A carton gripper squeezes its load against an upright blade, which hangs from a horizontal plate on three equal supports; 1,200 supports are needed a year. The plate has M8 threads 36 mm to either side of each support's middle, in four rows 40 mm apart, so that the blade can be set to three places. The first row lies 22 mm behind the blade's back face, and the plate ends 12 mm behind the last row. The blade has M8 clearance holes 16 mm to either side of the middle, 32 and 74 mm below the plate. Clamping pushes the blade backward with 1,980 N, 180 mm below the plate. Cartons already set down pass under the supports, with their tops 100 mm below the plate. Every kilogram saved can be carried as cartons.

Two flat faces at right angles are all that is asked, so a length of stock aluminium angle does it: 88.9 × 88.9 × 12.7 mm, sawn 100 mm long. The lower leg ends 11 mm above the cartons' tops.

Each support carries 1,980 × 0.18 / 3 = 119 N m. Where two 9 mm holes cross the upper leg, 82 mm of width remain, and the stress is about 119,000 / (82 × 12.7² / 6) = 54 MPa.

The upper leg is drilled at 22 and 62 mm from the heel. It always uses two neighbouring rows of threads, so four rows give three places. In the rearmost place the leg juts 15 mm past the plate. If the front pair took the whole moment about the plate's edge, 52 mm behind, each screw would pull about 1.1 kN, little for an M8.

A jig drills both legs. Stock angle this thick usually has a radius of about 9 mm in its inner corner. The front screws' heads, 13 mm wide, reach to 2.8 mm from the lower leg, where that radius still stands 2.5 mm high, and would sit on it. So the two front holes have a spot-face 15 mm wide, cut 0.2 mm into the upper leg's inner face to leave a clean seat; it passes the lower leg by 1.8 mm. That leg stands 76 mm above the seat, so the piloted cutter must reach 80 mm out of its holder. Tumbling finishes the piece.

CAD program (CadQuery, mm):

```python
"""Blade angle, drawn upside down: the plate lies against z = 0, with z pointing down from it, and the blade's back against y = 0."""

import cadquery as cq

CLEAR = {3: 3.4, 4: 4.5, 5: 5.5, 6: 6.6, 8: 9, 10: 11, 12: 13.5, 16: 17.5, 20: 22}


def grid(xs, ys):
    return [(x, y) for x in xs for y in ys]


def both(size):
    return -size, size


BLADE_STEP = 40
ANGLE_LEG = 88.9
ANGLE_WALL = 12.7
ANGLE_HALF = 50
ANGLE_ROOT = 9  # the stock's inner radius, which the front screws' heads would sit on
SPOT_FACE_D, SPOT_FACE = 15, 0.2  # width, and depth into the upper leg
ANGLE_PLACES = [grid(both(36), [22 + k * BLADE_STEP]) for k in range(4)]
ANGLE_SCREWS, ANGLE_BOLTS = ANGLE_PLACES[0] + ANGLE_PLACES[1], grid(both(16), (32, 74))

part = (
    cq.Workplane("YZ")
    .polyline([(0, 0), (ANGLE_LEG, 0), (ANGLE_LEG, ANGLE_WALL), (ANGLE_WALL, ANGLE_WALL), (ANGLE_WALL, ANGLE_LEG), (0, ANGLE_LEG)])
    .close()
    .extrude(ANGLE_HALF, both=True)
    .edges(cq.selectors.NearestToPointSelector((0, ANGLE_WALL, ANGLE_WALL)))
    .fillet(ANGLE_ROOT)
)

screw_holes = cq.Workplane("XY").workplane(offset=-1).pushPoints(ANGLE_SCREWS).circle(CLEAR[8] / 2).extrude(ANGLE_WALL + 3)
bolt_holes = cq.Workplane("XZ").workplane(offset=1).pushPoints(ANGLE_BOLTS).circle(CLEAR[8] / 2).extrude(-(ANGLE_WALL + 3))
spot_faces = (
    cq.Workplane("XY")
    .workplane(offset=ANGLE_WALL - SPOT_FACE)
    .pushPoints(ANGLE_PLACES[0])
    .circle(SPOT_FACE_D / 2)
    .extrude(ANGLE_ROOT + SPOT_FACE + 0.5)
)

result = part.cut(screw_holes).cut(bolt_holes).cut(spot_faces)
```
